A robot's encoder battery is changed through a 39 × 56 mm opening in its flat rear panel. Design the lid that closes this opening and brings the battery and its circuit board out with it: from the opening's centre, the panel has M3 threads 33 mm above and below, the 36 × 32 mm board is centred 10 mm above with two M3 fixing points 14 mm to each side, and the cell, 14.5 mm across and 25 long, lies crosswise in a stick-on clip 17 mm below. Neighbouring connectors leave 32 mm to each side and 42 mm below; the load is only a few tens of grams, the hall is dry, and 1,500 lids are needed a year.

Nothing here loads the lid, so thin flat sheet is enough: DC01 steel, 1.52 mm, laser cut and powder coated. No bend is needed because the panel is flat.

At 46 × 76 mm it overlaps the opening by 3.5 mm at each side and 10 mm at top and bottom, where the two 3.4 mm screw holes need land. It stays inside the room that the connectors leave.

The board's fixing points become two 4.2 mm holes, reamed for pressed-in standoffs, so the board needs no screws from outside and comes out with the lid. The area below stays plain for the clip's adhesive. Board and clip together span from 26 mm above to about 25.5 mm below the centre, so they pass the 56 mm opening on the lid.

The part in build123d (millimetres):

```python
"""Battery lid. The battery board and the cell come out on it."""

import math
from collections import namedtuple
from build123d import *

THIN = 1.52
LID_SIZE = (46, 76)
LID_SCREW = 33
STANDOFF_HOLE = 4.2
BATTERY_BOARD_HOLES = ((-14, 0), (14, 0))
BATTERY_BOARD_Y = 10
CLEAR = {2: 2.2, 3: 3.4, 4: 4.5, 5: 5.5, 8: 9}
DRILL_POINT = 140


def polar(radius, angle, centre=(0, 0)):
    return centre[0] + radius * math.cos(math.radians(angle)), centre[1] + radius * math.sin(math.radians(angle))


def ring(circle, count, first=0, centre=(0, 0)):
    return [polar(circle / 2, first + 360 * k / count, centre) for k in range(count)]


def lean(height, draft):
    return height * math.tan(math.radians(draft))


def turned(*outline):
    """A body of revolution about Z, from radii and heights."""
    section = Face(Wire.make_polygon([(r, 0, z) for r, z in outline]))
    return Solid.revolve(section, 360, Axis.Z)


Holes = namedtuple("Holes", "name plane spots d depth through pitch sink edge", defaults=(True, 0, None, 0))


def top(z):
    return Plane.XY.offset(z)


def drilled_depth(holes):
    return holes.depth + 3 * holes.pitch


def drill(*patterns):
    """Cuts the patterns from the part that is being built."""
    for holes in patterns:
        r, core = holes.d / 2, (holes.d - holes.pitch) / 2
        mouth = [(holes.sink[0] / 2, 0), (holes.sink[0] / 2, -holes.sink[1]), (r, -holes.sink[1])] if holes.sink else [(r, 0)]
        if holes.edge:
            mouth[:1] = [(mouth[0][0] + holes.edge, 0), (mouth[0][0], -holes.edge)]
        deep = drilled_depth(holes)
        step = [(core, -holes.depth), (core, -deep)] if holes.pitch else []
        floor = [(0, -holes.depth)] if holes.through else [*step, (0, -deep - lean(core, 90 - DRILL_POINT / 2))]
        cutter = turned((0, 0), *mouth, (r, -holes.depth), *floor)
        add([holes.plane * Pos(*spot) * cutter for spot in holes.spots], mode=Mode.SUBTRACT)


LID_SPOTS = ring(2 * LID_SCREW, 2, 90)
LID_POSTS = Holes("standoffs", top(THIN), [(x, y + BATTERY_BOARD_Y) for x, y in BATTERY_BOARD_HOLES], STANDOFF_HOLE, THIN)


def battery_lid_flat():
    with BuildSketch(mode=Mode.PRIVATE) as flat:
        RectangleRounded(*LID_SIZE, 3)
        with Locations(*LID_SPOTS):
            Circle(CLEAR[3] / 2, mode=Mode.SUBTRACT)
    return flat.face()


with BuildPart() as lid:
    extrude(battery_lid_flat(), THIN, dir=(0, 0, 1))
    drill(LID_POSTS)

result = lid.part
```
